- Half of the rolling, dust-tight skin of a cave robot; lidars and cameras look through it.
- Datum: ball's centre; x is the main axis, z = 0 the parting plane, +z the crown.
- Eight soft seals, 56.2 mm across, in the planes x = ±140, at 22.5 and 67.5 degrees either side of z.
- Pole plugs, 22 mm, on x at both ends.
- Straps behind both rims, outer radius 225.95. Those at the -y rim hold M3 threads 2.3 degrees above z = 0, at 8.25, 32.75, 57.25 and 81.75 degrees either side of y. Their screws have shoulders 4 x 2.5 and heads 7 x 1.3.
- A 1 mm soft gasket between the halves.
- Two vents, 24.8 mm, 18 degrees from +x, turned 30 degrees either side of z.
- Lens tips turn inside at radius 220; drawn-in feet reach 229.2.
- 270 N on the floor, -20 °C.
- 10 a year.

Sensors need a clear wall and rocks need a tough one, so it is polycarbonate. At ten a year I form it from sheet in a hollow tool, which makes the rolling side true. A half sphere has twice its blank's area, so 8 mm sheet gives 4 mm on average. The model draws that mean, but the formed wall falls from about 5.5 mm near the rim to 2.5 mm at the crown. Left at 5.5 mm, the rim would foul the straps by 1.5 mm and put 3.8 mm under the screws' 2.5 mm shoulders. So its inside must be milled to 4 mm, over a band 15 mm high, before the straps go on.

The outer radius is 230 mm, just beyond the feet. Where the crown thins to about 2.5 mm, 270 N dents it by 0.41 x 270 x 228 / (2300 x 2.5²) = 1.8 mm. The lenses have 7.5 mm there, and 4.5 mm where the wall is thickest.

The ports are 55 mm, which squeezes each seal by 0.6 mm all round. Each rim stops 0.4 mm short of the parting plane, so the gasket closes to 0.8 mm. At the poles the rim is notched for the plugs.

The eight seam holes are 4.2 mm with flat recesses 1.7 mm deep. That sinks the heads and leaves 2.3 mm of wall under a 2.5 mm shoulder. The screw tightens on its insert and never clamps the plastic, which could crack it.

The model, in CadQuery:

```python
"""Shell half."""

import math

import cadquery as cq

SHELL_R = 230
SHELL_WALL = 4
SEAM_GAP = 0.8
STRAP_LATITUDE = 45
STRAP_SCREWS = 4
STRAP_STEP = 24.5
STRAP_OFFSET = 2.3
SEAM_HEAD = (7, 1.3)
SEAM_SHOULDER = (4, 2.5)
SEAM_HOLE, SEAM_RECESS, SEAM_RECESS_DEPTH = SEAM_SHOULDER[0] + 0.2, SEAM_HEAD[0] + 0.6, 1.7
VENT_HOLE = 25
VENT_ANGLE = 18
VENT_SPREAD = 30
PORT_D, POLE_HOLE = 55, 22.5
RODS, ROD_PLANE = 8, 140
ROD_STEP = 360 / RODS


def turn(axis, angle):
    """A turn about an axis through the origin."""
    return cq.Location((0, 0, 0), axis, angle)


def dome_section(radius, wall, start):
    """Half section of a spherical shell, from its rim at z = start up to its pole."""
    inner = radius - wall
    mid = math.sqrt(0.5)
    return (
        cq.Workplane("XZ")
        .moveTo(math.sqrt(radius**2 - start**2), start)
        .threePointArc((radius * mid, radius * mid), (0, radius))
        .lineTo(0, inner)
        .threePointArc((inner * mid, inner * mid), (math.sqrt(inner**2 - start**2), start))
        .close()
    )


X, Y, Z = (1, 0, 0), (0, 1, 0), (0, 0, 1)
PORT_ANGLES = [ROD_STEP * (k + 0.5) - 90 for k in range(RODS // 2)]
STRAP_PLACES = [turn(Z, side * STRAP_LATITUDE) * turn(X, -90) * turn(Z, 180) for side in (1, -1)]
STRAP_HOLES = [turn(Y, STRAP_STEP * (k - (STRAP_SCREWS - 1) / 2)) * turn(X, STRAP_OFFSET) for k in range(STRAP_SCREWS)]
SEAM_HOLES = [turn(X, 180) * strap * hole for strap in STRAP_PLACES for hole in STRAP_HOLES]
VENT_HOLES = [turn(X, side * VENT_SPREAD) * turn(Y, 90 - VENT_ANGLE) for side in (1, -1)]

shell = dome_section(SHELL_R, SHELL_WALL, SEAM_GAP / 2).revolve(360, (0, 0), (0, 1))

port = cq.Workplane("XY").circle(PORT_D / 2).extrude(SHELL_R)
for x in (ROD_PLANE, -ROD_PLANE):
    for angle in PORT_ANGLES:
        shell = shell.cut(port.rotate((0, 0, 0), (1, 0, 0), angle).translate((x, 0, 0)))

shell = shell.cut(cq.Workplane("YZ").circle(POLE_HOLE / 2).extrude(2 * SHELL_R, both=True))

outside = cq.Location((0, 0, SHELL_R))
seam_recess = cq.Workplane("XY").workplane(offset=-SEAM_RECESS_DEPTH).circle(SEAM_RECESS / 2).extrude(2 * SHELL_WALL)
seam_hole = cq.Workplane("XY").circle(SEAM_HOLE / 2).extrude(-2 * SHELL_WALL).union(seam_recess)
for hole in SEAM_HOLES:
    shell = shell.cut(cq.Workplane(obj=seam_hole.val().moved(hole * outside)))

vent_hole = cq.Workplane("XY").circle(VENT_HOLE / 2).extrude(2 * SHELL_WALL, both=True)
for hole in VENT_HOLES:
    shell = shell.cut(cq.Workplane(obj=vent_hole.val().moved(hole * outside)))

result = shell
```
